- Datum: table under the aircraft's middle; x aft, z up, mm.
- Closes the top of a pocket drone at most 35 high, and is squeezed in pockets.
- Four 1.4 screws rise at (±50.8, ±23) through caps topping out at z 14.95; tips reach z 18.6.
- Arms swing beneath the corners, tops z 13.15.
- Folded, arms and propellers lie in recesses along both sides; the propellers' hubs, tops z 21.1, pass under the shell's edge near x ±10.4.
- The lower body's rim enters it, to z 15.4 at the nose, 22.5 amidships and 18.4 at the tail.
- Power button: disc 9.6 at x 30, strip 3.4 wide to x 39.5, foot top z 26.8 with a 1.75 hole at x 42.3; pressed with 3.5 N.
- Trim pegs 1.6 at (3, ±9), (31, ±11.5), (−61, 0), (−34, 0); the larger trim is 1.0 thick.
- Pressure sensor at (−8, 0), top z 24.45, needs 3 mm foam squeezed by 0.9.
- Camera pivots 2.5 at x −68.2, z 11.2, y 4.7 to 5.9, must stay down.
- 100,000 yearly.

A domed ABS moulding, 1.2 thick on top and 1.1 at the sides, is stiffer against squeezing than a flat lid. Everything under it hangs straight down, so the mould only opens and shuts.

Four 4.2 mm bosses end on the caps at z 14.95. Each screw enters its 1.1 pilot by 3.65 mm, point included. The skirt drops to z 13.4 at the corners, 0.25 above the arms, and stays higher elsewhere.

The middle of the back is sunk by 0.8 to take the larger trim. A keyhole surrounds the button with a slit of 0.6, but 0.1 at the strip's end, and a pad with a peg takes its foot. Under the back, a ring ends at z 26.55. That leaves the foam 2.1 of its 3 mm, which gives the squeeze of 0.9. Two fingers end 0.1 above the camera's pivots, so they keep it down without braking it.

The model, in FreeCAD:

```python
"""Upper shell."""

import math

import FreeCAD as App
import Part
from FreeCAD import Vector

DRAFT = 1.0
RIB_DRAFT = 0.5
WALL = 1.0
FAR = 90  # beyond the body
LEAD_IN = 0.3  # chamfer at the mouth of a fit and on the end that enters it
SCREW_PILOT = 1.1
HINGE_X, HINGE_Y = 50.8, 23.0
ARM_Z = 8.4  # split line of the arms
CAMERA_X, CAMERA_Z = -68.2, 11.2
SHELL_PLAN = [(-74, 6.7, 20), (-64, 22.2, 20), (-54, 28.4, 16), (10, 25.7, 500), (60, 28.7, 12), (68, 9, 40)]
SHELL_TOP_WALL, SHELL_SIDE_WALL = 1.2, 1.1
SHELL_BLEND, BLEND_RISE = 1.8, 0.2  # between the back and the skirt
DOME_HALF = 30
DOME = [  # x, height of the crown, the crease's y and height, height at DOME_HALF
    (-76, 16.7, 3, 16.66, 13.2), (-64, 21.1, 3, 21.06, 17.7), (-52, 24.6, 4, 24.54, 21.1), (-40, 27.2, 7.5, 26.8, 21.2),
    (-28, 29.1, 12, 27.8, 21.0), (-16, 30.3, 16, 27.6, 21.0), (-4, 31.0, 18.5, 26.8, 21.0), (8, 31.3, 20.3, 25.9, 21.3),
    (20, 31.3, 21.8, 25.1, 21.7), (32, 30.7, 23, 24.7, 22.3), (44, 29.0, 22.3, 24.8, 23.0), (56, 26.0, 18, 23.9, 21.8),
    (68, 21.6, 9, 21.0, 17.4), (80, 16.0, 3, 15.9, 11.0)]
SKIRT_Z = 13.4  # the corners come down to the arms
SKIRT = [(-FAR, 14.8), (-71, 14.8), (-61, 17), (-58.6, SKIRT_Z), (-44.8, SKIRT_Z), (-44.4, 20.2), (-15, 21.4), (43.7, 21.7),
         (44.1, SKIRT_Z), (59.5, SKIRT_Z), (61.5, 17), (FAR, 17)]  # lower edge: x, z
RECESS_ENDS = [[(-45, 27.3, 0), (-44.2, 18.1, 0), (-45.15, 18.1, 0), (-45.95, 27.3, 0)],
               [(44.3, 27.2, 0), (45.25, 27.2, 0), (44.2, 17.4, 1.5), (39.8, 17.4, 0), (39.8, 18.35, 0), (43.35, 18.35, 0.6)]]
FIELD_PLAN = [(-5.6, 6.3, 1.5), (-17, 7.1, 0.5), (-2, 13.2, 40), (28, 16.4, 120), (55, 14.3, 80), (72, 10, 0)]  # sunk middle of the back
FIELD_DEPTH = 0.8
GROOVE_WIDTH, GROOVE_DEPTH = 0.7, 0.25
WING_GROOVE = [(-69.4, 3, 0), (-63.8, 18.2, 36), (-52, 26.5, 0.6), (-2, 9.4, 0)]
PANEL_GROOVE = [(-37.2, 1.5, 0), (-34.8, 9.4, 1.5), (-8, 6.9, 0)]
TAIL_GROOVE = [(54, 13.8), (56, 0), (54, -13.8)]
BUTTON_X = 30
BUTTON_D = 9.6
BUTTON_SLIT, BUTTON_NECK, BUTTON_ROOT = 0.6, 3.4, 38.5
BUTTON_FOOT, BUTTON_FOOT_Z, BUTTON_PEG_X = (44.6, 5), 26.8, 42.3  # end and width
SHELL_BOSS = 4.2
FOAM_SEAT_D = 5.6  # ring that carries the barometer's foam
NOSE_TRIM_PLAN = [(-73.3, 4.7, 0.6), (-28.3, 2.7, 2.2)]
TRIM_PEG = 1.6
TOP_TRIM_PEGS = [(x, side * y) for x, y in ((3, 9), (31, 11.5)) for side in (1, -1)]
NOSE_TRIM_PEGS = [(-61, 0), (-34, 0)]
GLUE_GAP = 0.15
PLAY = 0.2
RING_THICK = 1.6
NOTCH_WIDTH = 9.4
ARM_HALF = 4.75
TRUNNION_D = 2.5
PAD_SIZE = (6, 6, 3)
BOARD_THICK = 0.8
FLIGHT_BOARD_Z = 22.7
BAROMETER_AT, BAROMETER_HEIGHT = (-8, 0), 0.95
FOAM_SQUEEZE = 0.9  # closing the shell presses the foam onto the barometer's port
CORNERS = {(-1, -1): "front left", (-1, 1): "front right", (1, 1): "rear right", (1, -1): "rear left"}
RING_Z = ARM_Z + ARM_HALF + PLAY
RING_TOP = RING_Z + RING_THICK
FLIGHT_BOARD_TOP = FLIGHT_BOARD_Z + BOARD_THICK
FOAM_Z = FLIGHT_BOARD_TOP + BAROMETER_HEIGHT - FOAM_SQUEEZE
HINGES = [(end * HINGE_X, side * HINGE_Y) for end, side in CORNERS]
UP = Vector(0, 0, 40)  # through the back


def both_sides(half):
    return [*half, *[(x, -y, r) for x, y, r in half[::-1] if y]]


def on_side(corners, side, end=1):
    return [(end * x, side * y, r) for x, y, r in corners]


def rectangle(x0, x1, y0, y1, radius=0):
    return [(x0, y0, radius), (x1, y0, radius), (x1, y1, radius), (x0, y1, radius)]


def outline(corners, z=0, grow=0):
    """The level face inside rounded corners, moved outward by grow."""
    points = [Vector(x, y, z) for x, y, r in corners]
    radii = [r for x, y, r in corners]
    if sum(a.cross(b).z for a, b in zip(points, points[1:] + points[:1])) < 0:
        points, radii = points[::-1], radii[::-1]
    bends = []
    for before, point, after, radius in zip(points[-1:] + points, points, points[1:] + points[:1], radii):
        a, b = (point - before).normalize(), (after - point).normalize()
        turn = math.atan2(a.cross(b).z, a.dot(b))
        point = point + Vector(a.y + b.y, -a.x - b.x, 0) * (grow / (1 + a.dot(b)))
        radius = max(radius + math.copysign(1, turn) * grow, 0) if radius else 0
        run = radius * math.tan(abs(turn) / 2)
        crest = point + (b - a).normalize() * (radius / math.cos(turn / 2) - radius) if radius else None
        bends.append((point - a * run, crest, point + b * run))
    edges = []
    for (start, crest, end), following in zip(bends, bends[1:] + bends[:1]):
        if crest is not None:
            edges.append(Part.Arc(start, crest, end).toShape())
        if (following[0] - end).Length > 1e-6:
            edges.append(Part.LineSegment(end, following[0]).toShape())
    return Part.Face(Part.Wire(edges))


def drafted(corners, start, to, draft=DRAFT, grow=0):
    """An outline extruded to a height. It narrows by the draft on the way, or widens if that is negative."""
    taper = abs(to - start) * math.tan(math.radians(draft))
    ends = [outline(corners, start, grow), outline(corners, to, grow - taper)]
    return Part.makeLoft([face.OuterWire for face in ends], True, True)


def stud(x, y, d, start, to, draft=RIB_DRAFT):
    """A drafted round boss or core pin, d across where it starts."""
    taper = abs(to - start) * math.tan(math.radians(draft))
    return Part.makeCone(d / 2, d / 2 - taper, abs(to - start), Vector(x, y, start), Vector(0, 0, to - start))


def lead_in(x, y, d, z, way, size=LEAD_IN):
    """The chamfer at the mouth of a bore that runs from z up (1) or down (-1)."""
    return stud(x, y, d + 2 * size, z, z + way * (size + 0.1), 45)


def beyond_line(line, z):
    """All that lies between a line of the side view and the height z, right across the body."""
    points = [Vector(px, -FAR, pz) for px, pz in [*line, (FAR, z), (-FAR, z), line[0]]]
    return Part.Face(Part.makePolygon(points)).extrude(Vector(0, 2 * FAR, 0))


def dome_curves(x, crown, crease_y, crease_z, rim_z):
    """A section of the back: a flank, the middle between the creases, and the other flank."""
    bulge = (crown - rim_z) * (1 - crease_y / DOME_HALF) ** 2 / 2
    flank = [(crease_y, crease_z), ((crease_y + DOME_HALF) / 2, (crease_z + rim_z) / 2 + bulge), (DOME_HALF, rim_z)]
    edges = []
    for poles in ([(-y, z) for y, z in flank[::-1]], [(-crease_y, crease_z), (0, 2 * crown - crease_z), flank[0]], flank):
        curve = Part.BezierCurve()
        curve.setPoles([Vector(x, y, z) for y, z in poles])
        edges.append(curve.toShape())
    return edges


def under_curves(sections):
    """The loft of all that lies between these sections and the ground."""
    wires = []
    for curves in sections:
        left = curves[0].valueAt(curves[0].FirstParameter)
        right = curves[-1].valueAt(curves[-1].LastParameter)
        box = Part.makePolygon([right, Vector(right.x, right.y, 0), Vector(left.x, left.y, 0), left])
        wires.append(Part.Wire([*curves, *box.Edges]))
    return Part.makeLoft(wires, True, False, False, 8)


BACK = under_curves([dome_curves(*section) for section in DOME])


def dome(drop=0):
    """The solid under the back's surface, or under that surface lowered."""
    return BACK.translated(Vector(0, 0, -drop)) if drop else BACK


def smooth_dome():
    """The dome without its creases and a little higher. The blend round the back is struck from it."""
    steps = [i / 20 for i in range(21)]
    sections = []
    for section in DOME:
        curve = Part.BSplineCurve()
        curve.interpolate(Points=Part.Wire(dome_curves(*section)).discretize(len(steps)), Parameters=steps)
        sections.append([curve.toShape()])
    return under_curves(sections).translated(Vector(0, 0, BLEND_RISE))


def dome_height(x, y):
    line = Part.makeLine(Vector(x, y, 5), Vector(x, y, 60))
    return max(vertex.Z for vertex in line.common(dome()).Vertexes)


def above_dome(prism, drop):
    """What a prism on a plan outline has above the lowered dome."""
    return prism.cut(dome(drop))


def shell_room(depth=1.0):
    """The inside of the upper shell; a depth under 1 ends within the wall."""
    room = drafted(both_sides(SHELL_PLAN), SKIRT_Z - 1, 35, grow=-depth * SHELL_SIDE_WALL)
    room = room.common(dome(depth * SHELL_TOP_WALL))
    field = outline(both_sides(FIELD_PLAN), 5, depth * SHELL_SIDE_WALL).extrude(UP)
    return room.cut(above_dome(field, FIELD_DEPTH + depth * SHELL_TOP_WALL))


def panel_grooves():
    """The grooves round the wings and the middle panel, and the bed of the nose trim."""
    grooves = outline(both_sides(NOSE_TRIM_PLAN), 5, 0.1).extrude(UP)
    for corners in (WING_GROOVE, PANEL_GROOVE):
        outer = outline(both_sides(corners), 5, GROOVE_WIDTH / 2).extrude(UP)
        inner = outline(both_sides(corners), 5, -GROOVE_WIDTH / 2).extrude(UP)
        grooves = grooves.fuse(outer.cut(inner))
    return grooves.removeSplitter()


def tail_groove():
    points = [Vector(x, y, 5) for x, y in TAIL_GROOVE]
    centre = Part.Arc(*points).toShape().Curve.Center
    outer, inner = [[p + (p - centre).normalize() * (way * GROOVE_WIDTH / 2) for p in points] for way in (1, -1)]
    edges = [Part.Arc(*outer).toShape(), Part.makeLine(outer[2], inner[2]),
             Part.Arc(*inner[::-1]).toShape(), Part.makeLine(inner[0], outer[0])]
    return Part.Face(Part.Wire(edges)).extrude(UP)


def keyhole(grow):
    """The power button and its springy neck."""
    width = BUTTON_NECK + 2 * grow
    button = Part.makeCylinder(BUTTON_D / 2 + grow, 35, Vector(BUTTON_X, 0, 5))
    neck = Part.makeBox(BUTTON_ROOT + WALL + grow / 6 - BUTTON_X, width, 35, Vector(BUTTON_X, -width / 2, 5))
    return button.fuse(neck)


def button_foot(start):
    return rectangle(start, BUTTON_FOOT[0], -BUTTON_FOOT[1] / 2, BUTTON_FOOT[1] / 2, 0.5)


shell = drafted(both_sides(SHELL_PLAN), SKIRT_Z - 0.5, 35).common(smooth_dome())
top = max(shell.Faces, key=lambda face: face.CenterOfMass.z)
shell = shell.makeFillet(SHELL_BLEND, top.Edges)
shell = shell.common(dome())
shell = shell.cut(shell_room())
shell = shell.cut(beyond_line(SKIRT, 0))

# Panels of the back
shell = shell.cut(above_dome(outline(both_sides(FIELD_PLAN), 5).extrude(UP), FIELD_DEPTH))
shell = shell.cut(above_dome(panel_grooves(), GROOVE_DEPTH))
shell = shell.cut(above_dome(tail_groove(), FIELD_DEPTH + GROOVE_DEPTH))

# Keyhole for the power button, and the pad and peg for its foot
shell = shell.cut(keyhole(BUTTON_SLIT))
pad = drafted(button_foot(BUTTON_ROOT + WALL + 0.3), BUTTON_FOOT_Z, 31, -DRAFT)
shell = shell.fuse(pad.common(dome(FIELD_DEPTH + SHELL_TOP_WALL / 2)))
shell = shell.fuse(Part.makeCylinder(TRIM_PEG / 2, WALL, Vector(BUTTON_PEG_X, 0, BUTTON_FOOT_Z - WALL)))

# Walls that close the recesses above the arms, screw bosses, and fingers over the camera's trunnions
hanging = [stud(x, y, SHELL_BOSS, RING_TOP, 30, -RIB_DRAFT) for x, y in HINGES]
for side in (1, -1):
    hanging += [drafted(on_side(plan, side), SKIRT_Z + 0.2, 30, -RIB_DRAFT) for plan in RECESS_ENDS]
    finger = rectangle(CAMERA_X - 1.1, CAMERA_X + 1.1, NOTCH_WIDTH / 2 + 0.1, NOTCH_WIDTH / 2 + 0.1 + WALL)
    hanging.append(drafted(on_side(finger, side), CAMERA_Z + (TRUNNION_D + PLAY) / 2, 30, -RIB_DRAFT))
shell = shell.multiFuse([solid.common(dome(SHELL_TOP_WALL / 2)) for solid in hanging])
for x, y in HINGES:
    shell = shell.cut(stud(x, y, SCREW_PILOT, RING_TOP, dome_height(x, y) - SHELL_TOP_WALL - 0.2))
    shell = shell.cut(lead_in(x, y, SCREW_PILOT, RING_TOP, 1))

# The barometer's foam is stuck under this ring, so only its bare, open face meets the sensor
seat = FOAM_Z + PAD_SIZE[2]
ring = stud(*BAROMETER_AT, FOAM_SEAT_D, seat, 32, -DRAFT).cut(stud(*BAROMETER_AT, FOAM_SEAT_D - 2 * WALL, seat, 32, DRAFT))
shell = shell.fuse(ring.common(dome(FIELD_DEPTH + WALL / 4)))
for x, y in TOP_TRIM_PEGS + NOSE_TRIM_PEGS:
    shell = shell.cut(Part.makeCylinder((TRIM_PEG + GLUE_GAP) / 2, 20, Vector(x, y, 15)))

result = shell.removeSplitter()
Part.show(result)
```
